Inside a robot's fixed base, a circuit board, its backup cell and a power socket have to hang on the removable rear plate and come out with it through an opening 90 mm wide and 134 mm high. Depth counts from the plate's inner face and height from the board's centre: the plate takes two M4 screws at heights ±42, 14 mm nearer the hatch than the socket's mounting face; the 72 x 54 mm board is centred at depth 36, with M3 screws at heights ±32 and depths 13 and 59, and faces the base's side hatch; the cell's clip needs one M3 at depth 73, height 0. On the opposite side the socket takes two M3 at depth 26, heights 36 and -14. A motor begins about 100 mm in, nothing here moves, plugs are pushed in by hand, and 3,000 are required each year.

One sheet standing straight out from the rear plate serves both sides: board and cell face the hatch, and the socket sits behind its cable. The bracket is an L of 2 mm DC01, laser cut and bent once. That is stiff enough for plugs pushed in by hand, and needs no die at this volume.

The leg is 96 mm high and 82 mm deep. It carries the board, the cell and the socket, passes the opening and stays about 20 mm short of the motor. A 22 mm foot leaves room for the two M4 screws beyond the 2 mm bend radius.

Five 4.2 mm holes take M3 clinch nuts for the board and the clip, so a fitter, with the plate drawn out, can drive the screws from the board's side without holding a nut behind the sheet. The socket's screws go into threads cut in the sheet itself; 2 mm holds four turns of M3. Zinc plating follows.

The part in CadQuery (millimetres):

```python
"""Board bracket, its foot on the plate's inner face at z = 0. z is the depth; y runs down from the board's centre, and x from the socket's mounting face toward the hatch."""

import cadquery as cq

CLEAR = {3: 3.4, 4: 4.5, 5: 5.5, 8: 9, 10: 11}
SHEET = 2
BEND_R = 2
CLINCH_HOLE = {3: 4.2, 4: 5.4}
BASE_REAR = -132
POWER_GLAND = (15, 81)
REAR_BRACKET = (-8, 70)
POWER_SOCKET_X = -114
POWER_SOCKET_L = 16
POWER_SOCKET_FOOT = (3, 25)
BOARD_HOLES = (32, 23)
BOARD_UP = 36
HOLDER_W, HOLDER_H, HOLDER_FOOT, HOLDER_SCREW = 96, 82, 22, (42, 14)
CELL_UP = 73


def corners(dx, dy):
    return [(a * dx, b * dy) for a, b in ((-1, -1), (1, -1), (1, 1), (-1, 1))]


HOLDER_FEET = [(HOLDER_SCREW[1], way * HOLDER_SCREW[0]) for way in (-1, 1)]
HOLDER_NUTS = [(x, BOARD_UP + y) for x, y in corners(*BOARD_HOLES)] + [(0, CELL_UP)]
HOLDER_THREADS = [(REAR_BRACKET[1] - POWER_GLAND[1] + way * POWER_SOCKET_FOOT[1], POWER_SOCKET_X + POWER_SOCKET_L / 2 - BASE_REAR) for way in (-1, 1)]

# The bent sheet, from its side profile
r = BEND_R + SHEET
bracket = (
    cq.Workplane("XZ")
    .moveTo(r, 0)
    .lineTo(HOLDER_FOOT, 0)
    .lineTo(HOLDER_FOOT, SHEET)
    .lineTo(r, SHEET)
    .tangentArcPoint((SHEET, r), relative=False)
    .lineTo(SHEET, HOLDER_H)
    .lineTo(0, HOLDER_H)
    .lineTo(0, r)
    .tangentArcPoint((r, 0), relative=False)
    .close()
    .extrude(HOLDER_W / 2, both=True)
)

# Round outer corners
bracket = bracket.edges("|Z and >X").fillet(3)
bracket = bracket.edges("|X and >Z").fillet(8)

# Screw holes in the foot
bracket = (
    bracket.copyWorkplane(cq.Workplane("XY"))
    .pushPoints(HOLDER_FEET)
    .circle(CLEAR[4] / 2)
    .cutBlind(SHEET)
)

# Clinch nut holes and M3 threads in the upright leg
bracket = (
    bracket.copyWorkplane(cq.Workplane("YZ"))
    .pushPoints(HOLDER_NUTS)
    .circle(CLINCH_HOLE[3] / 2)
    .cutBlind(SHEET)
    .copyWorkplane(cq.Workplane("YZ"))
    .pushPoints(HOLDER_THREADS)
    .circle(3 / 2)
    .cutBlind(SHEET)
)

result = bracket
```
